This part holds a laser scanner at the right height inside a robot's nose.

- Datum: top of the chassis plate, and the scanner's upright axis.
- The scanning plane must lie 123.65 mm above the plate. The scanner's eye is 60 mm above its own base.
- Scanner: 60 mm square, 370 g, four M3 threads on a 40 mm square in its base. Its plug leaves at the rear.
- Chassis: two M5 threads, 18 mm to each side and 53 mm behind the axis. A screwdriver comes from straight above.
- A computer begins 75 mm behind the axis. From 31 mm ahead of it, the lowest 25 mm are taken.
- Sills shake it with up to 5 g. Sagging may shift the beam by no more than 20 mm at 10 m.
- 20 a year.

The scanner's base must stand 63.65 mm above the chassis, and its fixing threads lie behind it. That calls for a Z: foot to the rear, upright wall, shelf to the front. The foot's screws are then clear of the scanner and open from above, and the space low in the nose stays free.

I bend it from 3.04 mm 5052-H32 sheet, which takes a tight bend without cracking. Laser and brake need no tooling. It is 56 mm wide, just inside the scanner's outline. The wall stands 36 mm behind the axis, and the foot ends 13 mm short of the computer.

At 5 g the scanner pulls with 18 N: 18 x 36 / 86 mm³ = 7.5 MPa. Stiffness matters more. The scanner's weight bends foot, wall and shelf by about 0.08 degrees together, or 14 mm at 10 m.

The shelf has 3.4 mm holes for screws from below; the foot has 5.5 mm holes.

The model, in build123d:

```python
"""Scanner bracket."""

import functools
from build123d import *

SIDES = (1, -1)
ON_FLOOR = (Align.CENTER, Align.CENTER, Align.MIN)
SHEET = 3.04
CHASSIS_T = 6.35
CLEAR = {2: 2.4, 2.5: 2.9, 3: 3.4, 4: 4.5, 5: 5.5, 6: 6.6}
SLIT_Z = 230
CHASSIS_Z = 100
CHASSIS_TOP = CHASSIS_Z + CHASSIS_T
SCANNER_Y = -275
SCANNER_W = 60
SCANNER_EYE = 60
SCANNER_HOLES = 40
SCANNER_Z = SLIT_Z - SCANNER_EYE
SCANNER_WALL_Y, SCANNER_FOOT, SCANNER_SCREWS = -239, 26, [(side * 18, -222) for side in SIDES]


def square(a, b=None):
    return [(i * a / 2, j * (b or a) / 2) for i in SIDES for j in SIDES]


def rod(diameter, low, high, mode=Mode.ADD):
    """A cylinder along z at each of the current locations."""
    with Locations((0, 0, low)):
        return Cylinder(diameter / 2, high - low, align=ON_FLOOR, mode=mode)


def strip(points, thickness, plane):
    """The section of bent sheet whose middle line runs through the points; the inside radius is one thickness."""
    with BuildSketch(plane, mode=Mode.PRIVATE) as section:
        with BuildLine():
            FilletPolyline(*points, radius=1.5 * thickness)
        trace(line_width=thickness)
    return section.sketch


@functools.cache
def make_scanner_bracket():
    """A Z that lifts the scanner's eye to the scanning plane; z = 0 on the chassis plate's top. The scanner's axis stands at x = 0, y = -275, and ahead is -y."""
    top = SCANNER_Z - CHASSIS_TOP - SHEET / 2
    line = [(SCANNER_WALL_Y + SCANNER_FOOT, SHEET / 2), (SCANNER_WALL_Y, SHEET / 2), (SCANNER_WALL_Y, top), (SCANNER_Y - SCANNER_W / 2 + 2, top)]
    with BuildPart() as bracket:
        extrude(strip(line, SHEET, Plane.YZ), SCANNER_W / 2 - 2, both=True)
        fillet([e for e in bracket.edges() if abs(e.length - SHEET) < 0.01 and abs(e.center().Y - SCANNER_WALL_Y) > 10], 4)
        with Locations(SCANNER_SCREWS):
            rod(CLEAR[5], 0, SHEET, Mode.SUBTRACT)
        with Locations([(a, SCANNER_Y + b, top) for a, b in square(SCANNER_HOLES)]):
            rod(CLEAR[3], -SHEET, SHEET, Mode.SUBTRACT)
    return bracket.part


result = make_scanner_bracket()
```
